This shaft crosses the tip of a training machine's arm and turns a patient's foot from either end. Stations are in mm from the arm's middle, right positive.

- Main bearings, 25 mm bore: -55.4 to -40.4 and 38 to 53.
- Wiper rings, 25 mm bore, fixed in the arm: 55.5 to 60.5 on each side. Their lips rub on the shaft.
- Two gear bearings of 25 mm bore and their spacers fill 18 to 38.
- Torque sensor: face at -7, 70 mm across, 40 mm bore, six M5 threads on a 56 mm circle. All drive comes through it.
- Encoder ring and cable spool, 31 mm bore: between -33 and -15.
- Hubs, 20 mm bore: 61 to 91 on each side, each with two 6 mm keyways at plus and minus 60 degrees and an M8 end screw.
- Load: 60 N m, with 720 N across the axis at 150, on one end at a time. It reverses constantly.
- Inner rings must not creep.
- 200 a year.

The hub seat decides the material. At its inner end the moment is 720 x 89 = 64 N m, with 60 N m of torque. Counting only the 13 mm core that both keyways leave untouched, the combined stress is about 380 MPa. Heat-treated 42CrMo4 carries that; mild steel yields at 235 MPa.

I turn the shaft in one piece with its 70 mm flange, so no joint sits between the sensor's face and the hubs' seats. A short 39.98 mm spigot centres the sensor, and six 5.5 mm holes take its screws.

Diameters fall toward both ends, so everything slides on from outside. A 31 mm collar carries ring and spool and stops the left bearing at -40.4. A 28.5 mm shoulder at 18 stops the stack on the right. The bearing seats are ground to 25.002 to 25.011 mm, a light press that keeps the rings from creeping. Each 20 mm end has two milled keyways and an M8 thread 17 mm deep.

The inside corner at 61 on each side, where 20 mm steps up to 24 mm, has a 0.4 mm radius: under a load that reverses constantly, a crack can start in a square one. The 0.5 mm chamfer in the hub's bore clears the radius.

The part in CadQuery (millimetres):

```python
"""Output shaft."""

import cadquery as cq

SHAFT_D, SHAFT_END_D, SHAFT_HALF, SHAFT_COLLAR, SHAFT_FLANGE = 25, 20, 88, 31, (-15, -7)
JOURNAL_D = SHAFT_D + 0.01
SENSOR_D, SENSOR_BORE, SENSOR_PCD = 70, 40, 56
BEARING_X = (40.4, 38)
WHEEL_BEARING_X = (18, 28)
HUB_X = (61, 75)
HUB_SEAT_R = 0.4  # in the inside corner at each hub's seat; the hub's bore has a 0.5 chamfer
HUB_KEY = (6, 6, 25)
HUB_KEY_X = 74.3
HUB_KEY_ANGLES = (-60, 60)

PITCH = {3: 0.5, 4: 0.7, 5: 0.8, 6: 1, 8: 1.25, 10: 1.5, 12: 1.75}
CLEAR = {3: 3.4, 4: 4.5, 5: 5.5, 6: 6.6, 8: 9}


def turned(*profile):
    """A solid about z from its section (diameter, z)."""
    return cq.Workplane("XZ").polyline([(d / 2, z) for d, z in profile]).close().revolve(360, (0, 0, 0), (0, 1, 0))


def tapped(d, depth):
    """A blind thread below z = 0, with its core hole three pitches deeper."""
    core = round(round((d - PITCH[d]) * 20 + 0.01) / 20, 2)
    return turned((0, 0), (d, 0), (d, -depth), (core, -depth), (core, -depth - 3 * PITCH[d]), (0, -depth - 3 * PITCH[d]))


def key_floor(key, x, r):
    """The floor of a parallel key's seat on the x side of a shaft of radius r."""
    return cq.Plane((r - key[1] / 2 - 0.5, 0, x), (0, 0, 1), (1, 0, 0))


def keyway(key, x, r):
    return cq.Workplane(key_floor(key, x, r)).slot2D(key[2], key[0]).extrude(key[1])


end, (f0, f1), step = SHAFT_END_D - 0.02, SHAFT_FLANGE, WHEEL_BEARING_X[0]
tip = [(JOURNAL_D, HUB_X[0] - 0.5), (SHAFT_D - 1, HUB_X[0]), (end, HUB_X[0]), (end, SHAFT_HALF - 1), (end - 2, SHAFT_HALF), (0, SHAFT_HALF)]
shaft = turned(
    *[(d, -z) for d, z in reversed(tip)],
    (JOURNAL_D, -BEARING_X[0]), (SHAFT_COLLAR - 1, -BEARING_X[0]), (SHAFT_COLLAR, 0.5 - BEARING_X[0]), (SHAFT_COLLAR, f0),
    (SENSOR_D, f0), (SENSOR_D, f1),
    (SENSOR_BORE - 0.02, f1), (SENSOR_BORE - 0.02, f1 + 1.5), (SENSOR_BORE - 1, f1 + 2), (28.5, f1 + 2),
    (28.5, step), (JOURNAL_D, step),
    *tip,
)
shaft = (
    shaft.edges("%CIRCLE")
    .filter(lambda e: abs(abs(e.Center().z) - HUB_X[0]) < 0.01 and e.radius() < SHAFT_END_D / 2)
    .fillet(HUB_SEAT_R)
)
shaft = shaft.cut(
    cq.Workplane("XY", origin=(0, 0, f0)).polarArray(SENSOR_PCD / 2, 0, 360, 6).circle(CLEAR[5] / 2).extrude(f1 - f0)
)
for s in (-1, 1):
    for a in HUB_KEY_ANGLES:
        shaft = shaft.cut(keyway(HUB_KEY, s * HUB_KEY_X, SHAFT_END_D / 2).rotate((0, 0, 0), (0, 0, 1), a))

thread = tapped(8, 17).translate((0, 0, SHAFT_HALF))
shaft = shaft.cut(thread).cut(thread.mirror("XY"))

result = shaft
```
